A robot's camera has to sit on top of a post, and two radio aerials need an upright place near it, clear of steel. Take the centre of the post's top face as datum, x rearward and z up, in mm. The post offers four M6 threads on a 30 circle, at 45 degrees to x, and four leads leave a 16 hole in its middle.

The camera, with its heat shield, is 66 wide and reaches from x = -183 to -20. It has M4 threads in both sides at x = -48 and -32, z = 37, and its underside is at z = 27. Camera and shield weigh about 0.8 kg. A steel guard frame passes 42 to each side, from x = -49 to 47. The aerials have M12 stems and are 24 across. Expect heat, spray and jolts; 25 a year.

The camera is held by its sides and the post from above, which calls for a U: one floor and two cheeks, folded from a single 3 mm sheet of aluminium 5052. It is cut by laser, bends without cracking and is powder coated.

The cheeks stand 66 mm apart inside and 72 mm outside, so 6 mm are left to the guard on each side for screw heads. They are full height only at the camera's screws and slope down to the rear. Under the camera 24 mm stay open. The post's screws lie behind it, where a driver reaches them from above.

The floor runs on behind the guard as a tail 54 mm wide, with two 12.5 mm holes at x = 58, 28 mm apart. The aerials stand there upright, behind the steel and not within it. A 17 mm hole over the post lets the leads through, and the bare edge stays clear of them by means of a seal.

CAD program (FreeCAD, mm):

```python
"""Camera saddle."""

import math
import FreeCAD as App
import Part
from FreeCAD import Vector

POST_X = 60
POST_L = 288
POST_PLATE_T = 8
POST_PCD = 30
MAST_T = 3
SADDLE_Z = POST_L + 2 * POST_PLATE_T
CAMERA_A = 62
CAMERA_SCREWS = [(12, 341), (28, 341)]
HOOD_T = 2
LEAD_HOLE = 16
AERIALS = [(118, -14), (118, 14)]
CLEAR = {3: 3.4, 4: 4.5, 5: 5.5, 6: 6.6, 8: 9, 12: 13.5}


def round_bottom(solid, y, z, radius):
    """Round the two long edges at the bottom of a solid, at -y and y."""
    edges = [e for e in solid.Edges
             if abs(e.CenterOfMass.z - z) < 1e-4 and abs(abs(e.CenterOfMass.y) - y) < 1e-4]
    return solid.makeFillet(radius, edges)


def ring_of(diameter, count, start=0):
    return [(diameter / 2 * math.cos(a), diameter / 2 * math.sin(a)) for a in (math.radians(start + 360 * k / count) for k in range(count))]


HOOD_Y = CAMERA_A / 2 + HOOD_T


def make_camera_saddle():
    """Its tail carries the aerials, upright and behind the guard. The datum, the centre of the post's top face, lies at x = 60, z = 304 here."""
    y, front, rear, top = HOOD_Y + MAST_T, 0, POST_X + 30, CAMERA_SCREWS[0][1] + 10
    cheek = [Vector(front, -y, SADDLE_Z), Vector(rear, -y, SADDLE_Z), Vector(rear, -y, SADDLE_Z + 22), Vector(40, -y, top), Vector(front, -y, top)]

    # Folded channel, with an inside bend radius of MAST_T
    outer = Part.Face(Part.makePolygon(cheek + cheek[:1])).extrude(Vector(0, 2 * y, 0))
    outer = round_bottom(outer, y, SADDLE_Z, 2 * MAST_T)
    floor = SADDLE_Z + MAST_T
    inner = Part.makeBox(rear - front, 2 * HOOD_Y, top - floor, Vector(front, -HOOD_Y, floor))
    inner = round_bottom(inner, HOOD_Y, floor, MAST_T)
    channel = outer.cut(inner)

    # Tail
    end, half = AERIALS[1][0] + 13, AERIALS[1][1] + 13
    tail = Part.makeBox(end - rear, 2 * half, MAST_T, Vector(rear, -half, SADDLE_Z))
    corners = [e for e in tail.Edges
               if abs(e.CenterOfMass.x - end) < 1e-4 and abs(abs(e.CenterOfMass.y) - half) < 1e-4]
    tail = tail.makeFillet(13, corners)
    part = channel.fuse(tail).removeSplitter()

    # Holes
    upright = [(x, hole_y, 12.5 / 2) for x, hole_y in AERIALS]
    upright.append((POST_X, 0, (LEAD_HOLE + 1) / 2))
    upright += [(POST_X + dx, dy, CLEAR[6] / 2) for dx, dy in ring_of(POST_PCD, 4, 45)]
    holes = [Part.makeCylinder(r, MAST_T + 2, Vector(x, hole_y, SADDLE_Z - 1)) for x, hole_y, r in upright]
    holes += [Part.makeCylinder(CLEAR[4] / 2, 2 * y + 2, Vector(x, -y - 1, z), Vector(0, 1, 0)) for x, z in CAMERA_SCREWS]
    return part.cut(holes)


result = make_camera_saddle()
Part.show(result)
```
